Keep a spring strut in the middle of its cross shaft.

The shaft is 11.96 mm in diameter. Measured along it from the middle of the arm, the strut's eye ends at 9 mm and a nut's flange face stands at 50 mm. The part fills the space between them, but must not pinch the eye, which swings a few degrees as the arm moves. The eye's bore is 14 mm, and its bush lies 1.5 mm below the face.

A tyre turns beside the shaft; its crown comes to 10.5 mm from the shaft's axis. The strut's force goes straight into the shaft, so the part only locates. It gets floor dirt and cleaning water. Quantity: 3,000 a year.

A plain tube on the shaft is enough, because it only locates. It is 40.8 mm long, which leaves 0.2 mm beside the eye so that the eye can swing freely.

The bore is 12.1 mm, an easy slide over the 11.96 mm shaft. The outside is 15 mm: a stock bar size that needs no turning, and it stays 3 mm from the tyre. Both ends have 0.3 mm chamfers.

The compromise is at the eye. Its bore is 14 mm and the sleeve's flat face ends at 14.4 mm, so they meet on a ring only 0.2 mm wide. That will do for keeping the strut in place, but not for a steady thrust.

Free-cutting steel 11SMnPb30 is drilled and parted off on a lathe, tumbled and zinc plated.

The part in FreeCAD (millimetres):

```python
"""Far sleeve. z runs along the shaft from the sleeve's end at the eye, 9.2 mm from the middle of the arm."""

import FreeCAD as App
import Part
from FreeCAD import Vector

CROSS_SHOULDER = 50
SLEEVE_BORE = 12.1
FAR_SLEEVE_D = 15
EYE = 18
EYE_SIDE = EYE / 2 + 0.2


def turned(d, start, end, lead=0.5):
    return [(d / 2 - lead, start), (d / 2, start + lead), (d / 2, end - lead), (d / 2 - lead, end)]


def bored(d, start, end, lead=0.5):
    return [(d / 2 + lead, start), (d / 2, start + lead), (d / 2, end - lead), (d / 2 + lead, end)]


def section(outside, inside):
    """Half the section of a round piece, between two (radius, z) contours."""
    points = [Vector(r, 0, z) for r, z in outside + inside[::-1]]
    return Part.Face(Part.makePolygon(points + points[:1]))


def sleeve_contours(d, bore, length, lead=0.3):
    return turned(d, 0, length, lead), bored(bore, 0, length, lead)


def sleeve(*sizes):
    return section(*sleeve_contours(*sizes)).revolve(Vector(0, 0, 0), Vector(0, 0, 1), 360)


FAR_SLEEVE = (FAR_SLEEVE_D, SLEEVE_BORE, CROSS_SHOULDER - EYE_SIDE)

result = sleeve(*FAR_SLEEVE)
Part.show(result)
```
